Trim for a toy robot's right boot, inner half: a toe cap, and a band that runs on from it round the sole to the heel. It takes the scuffs when the robot drives into furniture, and the toe should have some grip-like relief. 100,000 a year. An outer half meets it at the boot's seam.

Datum: x behind the knee axis, y above the floor, z from the seam towards the other leg. The boot's surface is a half oval in plan:
- y 5: x −54 to 38, z up to 28.4
- y 15: x −56.7 to 38.8, z 29.8
- y 22: x −54.5 to 37.3, z 28.6
- y 33: x −46 to 29, z 21.6

The boot has holes of 2.46 along z at (−38, 11) and (10, 6.2). One of its closing screws lies at (−49.3, 16) in a counterbore, 5.4 at its floor and 6.05 at the boot's surface, and must stay reachable with the trim on. On the instep a raised plate begins behind a line from (−44.1, 35.8) to (−39, 27.6). The sole is at y = 2.

Cap and band are one ABS moulding, so there is a single piece to place and no joint between them. It is then sprayed grey. The skin is 1.2 mm and follows the boot with 0.1 mm left for cement.

The cap covers the toe and stops just ahead of the instep's raised plate. From there the outline steps down to a band 5.4 mm high, between 3 and 8.4 above the floor. These sizes hold 20 mm from the seam; 1° of draft widens the outline by 0.35 a side at the seam, where the lower edge is still 0.65 mm above the sole.

The raised plate's edge has the same draft, so at the seam the two edges come 0.7 mm closer than their outlines. With the outlines 0.6 apart there, cap and plate would overlap by 0.1. The cap's edge along the plate therefore lies 0.3 further forward, which makes it 0.9 between the outlines and leaves a gap of 0.2. The outer half's designer is asked to move its edge by the same 0.3; otherwise that half overlaps the plate, and the cap's upper edge has a step of 0.3 at the seam.

Three upright ribs on the toe, 3.2 wide and 13, 11.6 and 8 long, stand 0.7 proud and give the relief. The screwdriver's hole cuts 2.8 mm off the lower end of the shortest, which leaves 5.2. They face forward while the part leaves its mould sideways, so a slide from the front has to form them.

Two pegs, 2.3 mm at their ends, fit the boot's holes and hold the long band in line while the cement sets. A hole of 6.4, 0.4 mm wider than the counterbore's mouth, lets a screwdriver reach the boot's screw, so the boot can be opened without tearing off the trim.

The model, in CadQuery:

```python
"""Right toe inner."""

import math
import cadquery as cq

DRAFT = 1.5  # degrees, shells
RIB_DRAFT = 0.7  # degrees, bosses and ribs
TRIM = 1.2  # plates that lie on a shell
TRIM_GAP = 0.1  # cement under them
FAR = 60  # beyond any shell
PEG_D = 2.4  # pegs under the plates
BIG = (2.6, 8, 2.1, 5.4, 5.4)
SEAT = 2.5  # from the joint to the underside of the screw's head
FOOT_ROWS = [(2, -51, 36.5, 26.3, 2.3, 2.9, -0.26), (5, -54, 38, 28.4, 2.3, 2.9, -0.27), (10, -56.2, 38.8, 29.6, 2.3, 2.9, -0.27),
             (15, -56.7, 38.8, 29.8, 2.3, 2.9, -0.29), (22, -54.5, 37.3, 28.6, 2.3, 2.8, -0.31), (28, -51, 34, 25.6, 2.4, 2.7, -0.31),
             (33, -46, 29, 21.6, 2.5, 2.6, -0.35), (37, -38, 22, 16.5, 2.6, 2.6, -0.35), (39.8, -27, 12, 8, 2.6, 2.6, -0.4)]
BOOT_SCREW = (-49.3, 16)
TOE = [(-70, 50), (-44.95, 35.6, 6), (-39.35, 26, 20), (-32, 17.8, 3), (-24, 17.8, 2), (-17.5, 8.4, 3), (45, 8.4), (45, 3), (-70, 3)]  # with the draft of both, it clears the instep's plate by 0.2 at the seam
TOE_RIBS, TOE_RIB_W, TOE_RIB_H = [(6.4, 22.5, 13), (15, 21.8, 11.6), (21.6, 20.4, 8)], 3.2, 0.7  # from the seam, height, length
TOE_PEGS = [(-38, 11), (10, 6.2)]


def tan(degrees):
    return math.tan(math.radians(degrees))


def oval(row, slope, place):
    """A half oval from a0 to a1, h high with its crest at peak; n0 and n1 say how full its two flanks are (2 is an ellipse)."""
    a0, a1, h, n0, n1, peak = row
    crest, fine = (a0 + a1) / 2 + peak * (a1 - a0) / 2, []
    lean = min(slope * h, 0.3 * (a1 - a0))
    for k in range(241):
        t = k * math.pi / 240
        power, wide = (n1, a1 - crest) if k < 120 else (n0, crest - a0)
        rise = abs(math.sin(t)) ** (2 / power) if 0 < k < 240 else 0
        fine.append(place(crest + (wide - lean * rise) * math.copysign(abs(math.cos(t)) ** (2 / power), math.cos(t)), h * rise))
    run = [0]
    for a, b in zip(fine, fine[1:]):
        run.append(run[-1] + (b - a).Length)
    points = [fine[0]]
    for k in range(1, 12):
        s = run[-1] * k / 12
        i = max(j for j, length in enumerate(run) if length <= s)
        points.append(fine[i] + (fine[i + 1] - fine[i]) * ((s - run[i]) / (run[i + 1] - run[i])))
    points.append(fine[-1])
    ways = [(place(-lean, way * h) - place(0, 0)).normalized() * (run[-1] / 12) for way in (1, -1)]
    curve = cq.Edge.makeSpline(points, tangents=ways, parameters=list(range(13)), scale=False)
    return cq.Wire.assembleEdges([curve, cq.Edge.makeLine(fine[-1], fine[0])])


def even(rows, count=16):
    """Rows at even steps, on curves that pass through the given ones and never overshoot them."""
    steps = [math.hypot(b[0] - a[0], max(abs(v - u) for u, v in zip(a[1:4], b[1:4]))) for a, b in zip(rows, rows[1:])]
    rates = [[(v - u) / h for u, v in zip(a, b)] for a, b, h in zip(rows, rows[1:], steps)]
    slopes = [rates[0], *([2 * p * q / (p + q) if p * q > 0 else 0 for p, q in zip(a, b)] for a, b in zip(rates, rates[1:])), rates[-1]]
    out = []
    for i in range(count):
        s, k = i * sum(steps) / (count - 1), 0
        while k < len(steps) - 1 and s > steps[k]:
            s, k = s - steps[k], k + 1
        t, h = s / steps[k], steps[k]
        out.append([(1 + 2 * t) * (1 - t) ** 2 * a + t * (1 - t) ** 2 * h * p + t * t * (3 - 2 * t) * b + t * t * (t - 1) * h * q
                    for a, b, p, q in zip(rows[k], rows[k + 1], slopes[k], slopes[k + 1])])
    return out


def laid(grow):
    """The foot's rows (s, a0, a1, depth, fullness at a0, fullness at a1, peak), s along y, moved outward by grow."""
    rows = even(FOOT_ROWS)
    if not grow:
        return rows
    shifted = []
    for k, r in enumerate(rows):
        a, b = rows[max(k - 1, 0)], rows[min(k + 1, len(rows) - 1)]
        ds, widen = b[0] - a[0], [(b[i] - a[i]) * way for i, way in ((1, -1), (2, 1), (3, 1))]
        along = -grow * (sum(widen) / 3) / math.hypot(ds, sum(widen) / 3)
        outward = [(grow * math.hypot(ds, g) + along * g) / max(ds, 0.35 * abs(g)) for g in widen]
        shifted.append([r[0] + along, r[1] - outward[0], r[2] + outward[1], r[3] + outward[2], *r[4:]])
    for way in (1, -1):
        limit = rows[::way][0][0] - way * grow
        run = shifted[::way]
        k = max(next(i for i, r in enumerate(run) if (r[0] - limit) * way > 0.02), 1)
        t = (limit - run[k - 1][0]) / (run[k][0] - run[k - 1][0])
        shifted = [[limit, *(p + (q - p) * t for p, q in zip(run[k - 1][1:], run[k][1:]))], *run[k:]][::way]
    return even(shifted)


def half(grow=0):
    """The inner half of the foot, made larger by grow."""
    rows, wires = laid(grow), []
    for k, r in enumerate(rows):
        a, b = rows[max(k - 1, 0)], rows[min(k + 1, len(rows) - 1)]
        steep = min(math.hypot(1, max(abs(b[1] - a[1]), abs(b[2] - a[2])) / max(b[0] - a[0], 0.01)), 3)
        shear = tan(DRAFT) * (1 - 2 * (r[0] - rows[0][0]) / (rows[-1][0] - rows[0][0]))
        wires.append(oval(r[1:], tan(DRAFT) * steep, lambda x, h: cq.Vector(x, r[0] + shear * h, h)))
    return cq.Solid.makeLoft(wires)


def depth(form, x, y):
    """How far the surface stands from the seam over the point x, y."""
    line = cq.Edge.makeLine(cq.Vector(x, y, -1), cq.Vector(x, y, FAR))
    return line.intersect(form).Edges()[0].Length()


def outline(points, z, grow=0):
    """A closed wire at z through corners (x, y, radius), grown outward by grow."""
    corners = [cq.Vector(p[0], p[1], 0) for p in points]
    turn = math.copysign(1, sum(a.cross(b).z for a, b in zip(corners, corners[1:] + corners[:1])))
    ends = []
    for k, corner in enumerate(corners):
        come, go = (corner - corners[k - 1]).normalized(), (corners[(k + 1) % len(corners)] - corner).normalized()
        bend = math.atan2(come.cross(go).z, come.dot(go))
        out = cq.Vector(come.y + go.y, -come.x - go.x, 0).normalized() * turn
        corner = corner + out * (grow / math.cos(bend / 2)) + cq.Vector(0, 0, z)
        radius = points[k][2] if len(points[k]) > 2 else 0
        if radius:
            radius += grow * math.copysign(1, bend * turn)
            reach = radius * math.tan(abs(bend) / 2)
            middle = corner + (go - come).normalized() * (radius * (1 / math.cos(bend / 2) - 1))
            ends.append([corner - come * reach, middle, corner + go * reach])
        else:
            ends.append([corner])
    edges = []
    for end, following in zip(ends, ends[1:] + ends[:1]):
        if len(end) == 3:
            edges.append(cq.Edge.makeThreePointArc(*end))
        edges.append(cq.Edge.makeLine(end[-1], following[0]))
    return cq.Wire.assembleEdges(edges)


def pad(points, z0, z1, draft, at):
    """An outline, true at the level named, that narrows toward z1."""
    return cq.Solid.makeLoft([outline(points, z, tan(draft) * (at - z)) for z in (z0, z1)], True)


def oblong(x, y, wide, high, radius=0):
    return [(x + i * wide / 2, y + j * high / 2, radius) for i, j in ((1, 1), (-1, 1), (-1, -1), (1, -1))]


def post(x, y, d, z0, z1, draft=RIB_DRAFT):
    """A round feature, d across at z0, that narrows toward z1."""
    long = z1 - z0
    return cq.Solid.makeCone(d / 2, d / 2 - long * tan(draft), long, cq.Vector(x, y, z0), cq.Vector(0, 0, 1))


def toe_ribs():
    front = cq.Plane(origin=(0, 0, 0), xDir=(0, 0, 1), normal=(-1, 0, 0))
    return [pad(oblong(z, y, TOE_RIB_W, long, TOE_RIB_W / 2 - 0.1), 30, FAR + 10, 1, 52).moved(front.location) for z, y, long in TOE_RIBS]


def toe_hole():
    return post(*BOOT_SCREW, BIG[4] + 0.6, SEAT, FAR, -RIB_DRAFT)


def under_plate():
    """What a plate leaves free: the form and the cement on it, less the plate's pegs."""
    foot, free = half(), cq.Workplane(obj=half(TRIM_GAP))
    for x, y in TOE_PEGS:
        free = free.cut(post(x, y, PEG_D - 0.1, depth(foot, x, y) - 3.2, FAR, -0.6))
    return free


def toe_half():
    """The toe cap, and the band that runs from it round the sole."""
    toe = cq.Workplane(obj=half(TRIM + TRIM_GAP)).intersect(cq.Workplane(obj=pad(TOE, -2, FAR, 1, 20)))
    ribbed = half(TRIM + TRIM_GAP + TOE_RIB_H)
    for rib in toe_ribs():
        toe = toe.union(cq.Workplane(obj=ribbed).intersect(cq.Workplane(obj=rib)))
    return toe.cut(under_plate()).cut(toe_hole())


result = toe_half()
```
